Two rails, one on each side of the scale, carry a checkweigher's infeed and outfeed conveyors beyond the carrier's ends. In mm: x out from the belts' centre line, y along it from the rail's middle, z up from the carrier.

- Carrier: M6 at x 84, y ±259.5.
- Conveyors stand on M6 screws at z 78, x 84, y −512.5, −332.5, 292.5 and 547.5. Each must shift 5 either way along y.
- Tie rods between the rails, whose outer faces are 200 apart: M6 at y ±550, z 17 and 52.
- Light barrier's bracket on the outer face: M6 at z 17 and 52, y 200, movable in steps of 25.
- The scale's housing stands at x 69.5.
- The heavier conveyor weighs about 12 kg with its guides; a pack adds 3 kg.
- Hosed daily, and touched when cleaning.
- 600 a year; one shape should serve both sides.

Each rail is a cantilever that needs a foot, a top and a web to bolt to, so I bend a channel from 3 mm 304 sheet, 1120 mm long and 78 mm high. All its holes are cut by laser before bending.

With a quarter of the conveyor and the whole pack at the outermost screw, the carrier's bolt sees 60 × 288 + 30 × 33 = 18 N·m. On a section modulus of some 7000 mm³ that is about 3 MPa.

The flanges are 28 mm wide. This seats the M6 washers on flat metal and leaves 2.5 mm to the scale's housing.

The web has two rows of 45 holes at 25 mm pitch, which take the tie rods at the ends and the barrier's bracket wherever it is wanted. The top has slots that let a conveyor slide 10 mm in all. There are eight, mirrored about the middle, so the same rail turned end for end fits the other side. Cut edges are broken 0.3 mm.

The model, in CadQuery:

```python
"""Rail. The rear rail; turned end for end, it is the front one."""

import cadquery as cq

SIDES = (1, -1)
SHEET = 3.04
BRUSHED_EDGE = 0.3  # brushed off the cut edges that a hand meets
CLEAR = {3: 3.4, 4: 4.5, 5: 5.5, 6: 6.6, 8: 9}
HOLE_PITCH = 25
RAIL_X, RAIL_H, RAIL_FLANGE, RAIL_HOLES = 100, 78, 28, 45
RAIL_ROWS = (17, 52)
TIE_Y = (RAIL_HOLES - 1) * HOLE_PITCH / 2
RAIL_L = 2 * TIE_Y + 20
RAIL_BOLT_X, RAIL_BOLT_Y = 84, 259.5
JACK_SLIDE = 10
SHORT, LONG, AXLE_GAP = 325, 400, 40  # with an idler run right out, its belt still passes the next at 2
LENGTHS = (SHORT, LONG, LONG)
STARTS = [sum(LENGTHS[:k]) + k * AXLE_GAP - sum(LENGTHS) / 2 - AXLE_GAP for k in range(3)]
CROSS_FROM, CROSS_SHORT_BY = 90, 55


def cut_edge(edge):
    """Whether an edge bounds a side of the sheet, rather than crossing its thickness or marking a bend."""
    if edge.geomType() != "LINE":
        return True
    across = abs(edge.Length() - SHEET) < 0.01
    bend = abs(edge.Length() - RAIL_L) < 0.01 and edge.Center().x > toe + 0.01
    return not (across or bend)


def cross_bars(length):
    return CROSS_FROM, length - CROSS_SHORT_BY


FIXED_BARS = [STARTS[k] + y for k in (0, 2) for y in cross_bars(LENGTHS[k])]

toe = RAIL_X - RAIL_FLANGE
inside, outside = SHEET, 2 * SHEET  # bend radii

rail = (
    cq.Workplane("XZ")
    .moveTo(toe, 0)
    .lineTo(RAIL_X - outside, 0)
    .tangentArcPoint((outside, outside))
    .lineTo(RAIL_X, RAIL_H - outside)
    .tangentArcPoint((-outside, outside))
    .lineTo(toe, RAIL_H)
    .lineTo(toe, RAIL_H - SHEET)
    .lineTo(RAIL_X - outside, RAIL_H - SHEET)
    .tangentArcPoint((inside, -inside))
    .lineTo(RAIL_X - SHEET, outside)
    .tangentArcPoint((-inside, -inside))
    .lineTo(toe, SHEET)
    .close()
    .extrude(RAIL_L / 2, both=True)
)

web_holes = (
    cq.Workplane("YZ", origin=(RAIL_X, 0, 0))
    .pushPoints([(k * HOLE_PITCH - TIE_Y, z) for k in range(RAIL_HOLES) for z in RAIL_ROWS])
    .circle(CLEAR[6] / 2)
    .extrude(-SHEET)
)
bolt_holes = (
    cq.Workplane("XY")
    .pushPoints([(RAIL_BOLT_X, side * RAIL_BOLT_Y) for side in SIDES])
    .circle(CLEAR[6] / 2)
    .extrude(SHEET)
)
jack_slots = (
    cq.Workplane("XY", origin=(0, 0, RAIL_H))
    .pushPoints([(RAIL_BOLT_X, side * y) for y in FIXED_BARS for side in SIDES])
    .slot2D(JACK_SLIDE + CLEAR[6], CLEAR[6], 90)
    .extrude(-SHEET)
)

rail = rail.cut(web_holes).cut(bolt_holes).cut(jack_slots)
result = rail.edges().filter(cut_edge).chamfer(BRUSHED_EDGE)
```
